- Closes one end of a wheel's hub and carries the bearing on which the wheel turns. Every wheel has two.
- Datum: the rim's end face, z = 0, on the wheel's axis; z points away from the rim.
- Rim: bore 122 mm, outside 140 mm, six M4 threads on a 131 mm circle.
- Bearing: 6003-2RS C3, sealed on both sides, 17 x 35 x 10 mm, from z = 1.5 to 11.5. Its inner ring, 23 mm across, must be reachable from outside for pressing.
- Tyre: its bead lies on the rim and must be held sideways; the recess in its flank is 154 mm across.
- Inside: windings reach z = -3 out to radius 52; a rotor ring with a 115 mm bore ends at z = -3.
- An encoder ring, bore 44.04 mm and 9.5 mm wide, sits outside on one cover of each wheel.
- Load: up to 152 N on one wheel, shared by its two covers. Magnets clear the stator by 0.5 mm.
- Splashes from mopping. 120 a year.

The 0.5 mm magnet gap asks for a bearing centred on the rim. Spigot and bearing seat are therefore turned in one chucking from 6061 bar. The 121.96 mm spigot leaves 0.02 mm a side in the rim, and the 34.98 mm seat grips the bearing.

A 29 mm opening leaves a shoulder behind the outer ring, yet lets a sleeve through to press on the inner ring.

The flange is 152 mm across: 6 mm beyond the rim all round, to hold the bead, and still inside the tyre's recess. It is 4.5 mm thick, enough to sink the six M4 heads. Inside, a 1.5 mm recess leaves a 3 mm web and up to 4.5 mm of room over the windings.

The 44 mm boss supports the bearing with a 4.5 mm wall and also seats the encoder ring. All covers have it, so one piece serves both ends of both wheels.

CAD program (build123d, mm):

```python
"""Hub cover. Its flange lies on the rim at z = 0 and holds the tyre's bead."""

from build123d import *

CLEAR = {3: 3.4, 4: 4.5, 5: 5.5, 6: 6.6, 8: 9}
SINK = {4: 9.2, 6: 13.7}  # countersinks for ISO 10642
LEAD_IN = 0.5
RIM_BORE = 122
COVER_D, COVER_T, COVER_SPIGOT, COVER_RECESS, COVER_RECESS_D = 152, 4.5, 3, 1.5, 114
COVER_BOSS_D, COVER_H, COVER_HOLE = 44, 14, 29
COVER_SPIGOT_D = RIM_BORE - 0.04
COVER_CIRCLE = 131
COVER_SCREWS = 6
BEARING_W = 10
BEARING_SEAT = 34.98
COVER_HOLES = [place.position for place in PolarLocations(COVER_CIRCLE / 2, COVER_SCREWS)]


def turned(*outline):
    """The half section of a round piece, as (diameter, z) corners."""
    with BuildSketch(Plane.XZ) as section:
        Polygon(*[(d / 2, z) for d, z in outline], align=None)
    return section.sketch


def cover_outline():
    """The hub cover's bore and recess, its spigot, and its outside, as (diameter, z)."""
    seat = COVER_RECESS + BEARING_W
    return ([(COVER_HOLE, COVER_H), (COVER_HOLE, seat), (BEARING_SEAT, seat), (BEARING_SEAT, COVER_RECESS + LEAD_IN), (BEARING_SEAT + 1, COVER_RECESS), (COVER_RECESS_D - 12, COVER_RECESS), (COVER_RECESS_D, -COVER_SPIGOT)],
            [(COVER_SPIGOT_D - 1, -COVER_SPIGOT), (COVER_SPIGOT_D, LEAD_IN - COVER_SPIGOT), (COVER_SPIGOT_D, 0), (COVER_D, 0)],
            [(COVER_D, COVER_T - 1), (COVER_D - 2, COVER_T), (COVER_BOSS_D, COVER_T), (COVER_BOSS_D, COVER_H - LEAD_IN), (COVER_BOSS_D - 1, COVER_H)])


with BuildPart() as cover:
    revolve(turned(*[corner for side in cover_outline() for corner in side]), Axis.Z)
    with Locations(*[(p.X, p.Y, COVER_T) for p in COVER_HOLES]):
        CounterSinkHole(CLEAR[4] / 2, SINK[4] / 2, counter_sink_angle=90)

result = cover.part
```
